The hood round a robot's column is open at one end, and this part closes it. Mains, air and signal lines enter here. y runs across from the hood's middle, z up from the floor.

- Hood inside: 397 mm wide, z = 111.5 to 1,045.5, upper corners 18.5 mm, wall 1.5 mm steel; joined for good.
- Four inlets with M22 necks at (y, z) = (-30, 160), (30, 260), (90, 160), (150, 260).
- Air regulator, 0.65 kg, outside: two M5 threads at (100, 620) and (140, 620).
- M4 earth stud at (150, 330).
- Eight M5 screws, heads 9.5 mm, sit about 580 mm behind and are driven straight through: y = -183.5 at z = 220, 400, 560, 770 and 960; (183.5, 960); (±150, 1,030.5).
- IP32 when closed up.
- 200 a year.

I make this a flat sheet without a single bend. The hood around it already has the stiffness, and a flat piece with a little play drops in and is welded along its edge. It is DC01, 1.5 mm like the hood, so both sides of the weld take the same heat.

An outline that fills the hood's section, 397 × 934 mm, has no play: in a hood folded 0.5 mm too narrow or too low it jams. So mine is 0.3 mm smaller all round, 396.4 × 933.4 mm with upper corners of 18.2 mm; the weld bridges that gap. The four inlets get 22.5 mm holes, the regulator two of 5.5 mm, and the earth stud one of 4 mm to be pressed into.

The eight screws far behind decide the rest. Each gets a 14 mm hole in line with it: a 9.5 mm head passes on the end of a long driver, and a common rubber plug closes the hole against drips. The outermost still leave 7.7 mm of sheet to the edge.

Outline and openings are laser-cut in one go, and the stud's hole is reamed to size.

The model, in build123d:

```python
"""Pedestal end, lying flat: x runs across from the hood's middle, y up from the floor, and z from the outer face into the hood."""

from dataclasses import dataclass
from build123d import *

BASE_H = 110
PLATE_T = 6
HOUSING_W = 400
HOUSING_TOP = 1047
HOUSING_EDGE = 20
SHEET_T = 1.5
PEDESTAL_X = -440
FRAME_W = 30
FRAME_SCREW_Z = (220, 400, 560, 770, 960)
FRAME_SCREW_Y = 150
ACCESS_D = 14  # the holes for a driver in the pedestal's end
END_PLAY = 0.3  # all round, so that the sheet drops into the folded hood; the weld bridges it
FOAM_GAP = 2
CONSOLE_X, CONSOLE_SLOPE, CONSOLE_T = 528, 30, 3
PANEL_HOLE = 22.5
SERVICE_AT = (-260, 560)
DOOR_AT = (500, 500)
DOOR_HOLE = (540, 600)
DOOR_T = 2
DOOR_GAP = FOAM_GAP
PANEL_Y = -144
PANEL_T = 4
INLETS = {"sensors": (-30, 160), "air": (30, 260), "conveyor": (90, 160), "mains": (150, 260)}  # x and y in the pedestal's end
AIR_UNIT_AT = (120, 620)
LINE_X = -1495
MOTOR_Y = -97
MOTOR_T = 6
GUARD_SCREWS = ((358, 430), (358, 490))
METRIC = {3: (0.5, 3.4, 5.5, 6.5, 2.5), 4: (0.7, 4.5, 7, 7.6, 3), 5: (0.8, 5.5, 8.5, 10, 4), 6: (1, 6.6, 10, 11, 5), 8: (1.25, 9, 13, 14, 6),
          10: (1.5, 11, 16, 18, 8), 12: (1.75, 13.5, 18, 20, 10), 16: (2, 17.5, 24, 26, 14), 22: (1.5, 24, 33, 36, 17)}
UP, X_WAY, Y_WAY = Vector(0, 0, 1), Vector(1, 0, 0), Vector(0, 1, 0)


def half_section(points):
    """(radius, z) corners from (diameter, z) or (diameter, z, chamfer)."""
    corners, out = [Vector(p[0] / 2, p[1]) for p in points], []
    for k, (p, corner) in enumerate(zip(points, corners)):
        neighbours = (corners[k - 1], corners[(k + 1) % len(corners)])
        out += [corner + (n - corner).normalized() * p[2] for n in neighbours] if len(p) > 2 else [corner]
    return [(round(v.X, 4), round(v.Y, 4)) for v in out]


def turn(points, mode=Mode.ADD, on=Plane.XY):
    """Revolves a half section about the normal of a plane."""
    with BuildSketch(Plane(on.origin, x_dir=on.x_dir, z_dir=-on.y_dir)) as section_sketch:
        Polygon(*half_section(points), align=None)
    return revolve(section_sketch.sketch, Axis(on.origin, on.z_dir), mode=mode)


def top(z):
    return Plane.XY.offset(z)


@dataclass
class Holes:
    """Like holes that go into a face. kind: drill, ream or tap; seat: a counterbore's diameter and depth, which begins `over` above the face."""
    face: Plane
    spots: list
    d: float
    depth: float
    kind: str = "drill"
    blind: bool = False
    seat: tuple = None
    over: float = 0
    sink: float = 0

    @property
    def core(self):
        return round(self.d - METRIC[self.d][0], 2) if self.kind == "tap" else self.d

    @property
    def core_depth(self):
        return self.depth + 2 * METRIC[self.d][0] if self.kind == "tap" else self.depth

    def places(self, lift=0):
        """Where a screw's head bears."""
        return [self.face.location * Pos(x, y, lift - (self.seat[1] if self.seat else 0)) for x, y in self.spots]

    def threads(self):
        ends = lambda x, y: [list(self.face.from_local_coords((x, y, z))) for z in (0, -self.depth)]
        return [{"male": False, "d": self.d, "pitch": METRIC[self.d][0], **dict(zip(("from", "to"), ends(x, y)))} for x, y in self.spots]


def clear(face, spots, m, depth, sunk=False):
    return Holes(face, spots, METRIC[m][1], depth, seat=(METRIC[m][3], m + 0.5) if sunk else None)


def drill(*sets):
    """Cuts sets of holes in the part that is being built."""
    for h in sets:
        mouth = [(h.seat[0], h.over), (h.seat[0], -h.seat[1]), (h.d, -h.seat[1])] if h.seat else [(h.d, h.over)]
        if h.sink:
            mouth = [(h.sink, 1), (h.sink, 0), (h.d, (h.d - h.sink) / 2)]
        foot = [(0, -h.depth)]
        if h.blind:
            foot = [(h.core, -h.depth), (h.core, -h.core_depth)] if h.kind == "tap" else []
            foot += [(0, -h.core_depth - 0.18 * h.core)]
        with BuildPart() as cutter:
            turn([(0, mouth[0][1]), *mouth, (h.d, -h.depth), *foot])
        with Locations(h.face), Locations(*h.spots):
            add(cutter.part, mode=Mode.SUBTRACT)


DECK_Z = BASE_H - PLATE_T
SLOPE = Plane(Pos(CONSOLE_X, 0, HOUSING_TOP) * Rot(0, CONSOLE_SLOPE, 0))
EARTH_STUDS = {
    "Deck": ((300, 60, DECK_Z), UP, PLATE_T),
    "Mounting plate": ((245, PANEL_Y - PANEL_T, 690), Y_WAY, PANEL_T),
    "Pedestal end": ((PEDESTAL_X, 150, 330), X_WAY, SHEET_T),
    "Service panel": ((SERVICE_AT[0], HOUSING_W / 2 + SHEET_T, 300), -Y_WAY, SHEET_T),
    "Cabinet": ((185, HOUSING_W / 2, 600), -Y_WAY, SHEET_T),
    "Console": (SLOPE.from_local_coords((300, 0, CONSOLE_T)), -SLOPE.z_dir, CONSOLE_T),
    "Door": ((280, HOUSING_W / 2 + DOOR_GAP + DOOR_T, 380), -Y_WAY, DOOR_T),
    "Motor bracket": ((LINE_X + GUARD_SCREWS[0][0], MOTOR_Y - MOTOR_T, 515), Y_WAY, MOTOR_T),
}


def earth_hole(name, at=Location()):
    """In the frame of a piece that stands at `at`."""
    head, way, wall = EARTH_STUDS[name]
    return Holes(Plane(at.inverse() * Plane(head, z_dir=-way).location), [(0, 0)], 4, wall, "ream")


SIDE_Y = HOUSING_W / 2
FRAME_SPOTS = [(side * y, z) for side in (-1, 1) for y, z in [*((SIDE_Y - SHEET_T - FRAME_W / 2, z) for z in FRAME_SCREW_Z), (FRAME_SCREW_Y, HOUSING_TOP - SHEET_T - FRAME_W / 2)]]
DOOR_SIDE_SPOTS = [(y, z) for y, z in FRAME_SPOTS if y > 0 and abs(z - DOOR_AT[1]) < DOOR_HOLE[1] / 2]
ACCESS_SPOTS = [spot for spot in FRAME_SPOTS if spot not in DOOR_SIDE_SPOTS]
END_AT = Plane.YZ.offset(PEDESTAL_X).location
AIR_UNIT_SPOTS = [(AIR_UNIT_AT[0] + k * 20, AIR_UNIT_AT[1]) for k in (-1, 1)]


def hood_section(inset=0):
    """The room inside a hood, less a margin all round."""
    with BuildSketch() as outline:
        with Locations((0, BASE_H + SHEET_T + inset)):
            Rectangle(HOUSING_W - 2 * (SHEET_T + inset), HOUSING_TOP - BASE_H - 2 * (SHEET_T + inset), align=(Align.CENTER, Align.MIN))
        fillet(outline.vertices().group_by(Axis.Y)[-1], HOUSING_EDGE - SHEET_T - inset)
        fillet(outline.vertices().group_by(Axis.Y)[0], 2)
    return outline.sketch


with BuildPart() as end:
    extrude(hood_section(END_PLAY), amount=SHEET_T)
    drill(Holes(top(SHEET_T), list(INLETS.values()), PANEL_HOLE, SHEET_T), Holes(top(SHEET_T), ACCESS_SPOTS, ACCESS_D, SHEET_T), clear(top(SHEET_T), AIR_UNIT_SPOTS, 5, SHEET_T),
          earth_hole("Pedestal end", END_AT))

result = end.part
```
